Each end of a roller brush turns in a sealed 6202 bearing (15 × 35 × 11). The part wanted holds that bearing on a 2.28 mm steel end plate. Datum: the roller's axis at the plate's face.

- The plate has four clearance holes for M5, at ±22 mm along and ±14 mm up. Its centre hole is 29 mm at the driven end and 36 mm at the other.
- Inner rings are tight on the shaft, so outer rings must slide. At the free end the bearing needs 1.5 mm of float each way; at the driven end a 1.5 mm shim fills the spare depth.
- Radial load: up to 510 N from chain and roller.
- At the driven end the roller's hub is 15.5 mm from the plate.
- The glass is 65 mm below the axis, and 45 mm with the brush set down; stay within 40 mm of the axis.
- Spray and dust.
- One design for all places: 800 a year.

One block has to serve a fixed and a floating end, so the seat is made for the float and the shim does the rest. It is bored 35 H7 and 12.5 mm deep for an 11 mm bearing. At the free end the ring can slide 1.5 mm to the floor, and the other way into the plate's 36 mm hole.

The block is 14 mm thick, which clears the roller's hub by 1.5 mm and leaves a 1.5 mm lip behind the bearing. The lip's 29 mm hole touches only the outer ring. In plan it is 58 × 44 mm with 8 mm corners, just enough around the four screws, and it hangs 22 mm below the axis.

6061 is milled in one set-up, so seat and threads agree. The M5 threads go right through, which avoids blind holes that hold water. After that only the back is faced. Bare 6061 stands the spray.

The model, in FreeCAD:

```python
"""Bearing block. The seat opens at the top, which lies on the end plate. The outer ring slides in it; at the drive end a shim takes up the float."""

import FreeCAD as App
import Part
from FreeCAD import Vector

BEARINGS = {6000: (10, 15.1, 26, 8), 6002: (15, 20.4, 32, 9), 6202: (15, 21.4, 35, 11)}
LEAD = 0.5  # lead-in chamfer
ROLLER_FLOAT = 1.5
HOUSING, HOUSING_R, HOUSING_SCREWS, HOUSING_BORE = (58, 44, 14), 8, (44, 28), 29  # bearing block
Z = Vector(0, 0, 1)


def grid(length, width):
    return [(i * length / 2, j * width / 2) for i in (-1, 1) for j in (-1, 1)]


def holes(shape, points, along, d, depth):
    return shape.cut([Part.makeCylinder(d / 2, depth, Vector(*p), along) for p in points])


_, _, outside, wide = BEARINGS[6202]
length, width, height = HOUSING
part = Part.makeBox(length, width, height, Vector(-length / 2, -width / 2, 0))
upright = [e for e in part.Edges if abs(e.CenterOfMass.z - height / 2) < 0.01]
part = part.makeFillet(HOUSING_R, upright)
part = holes(part, [(0, 0, 0)], Z, HOUSING_BORE, height)
part = holes(part, [(0, 0, height)], -Z, outside, wide + ROLLER_FLOAT)
part = part.makeChamfer(LEAD, [e for e in part.Edges if e.CenterOfMass.z > height - 0.01])
part = holes(part, [(x, y, 0) for x, y in grid(*HOUSING_SCREWS)], Z, 5, height)

result = part
Part.show(result)
```
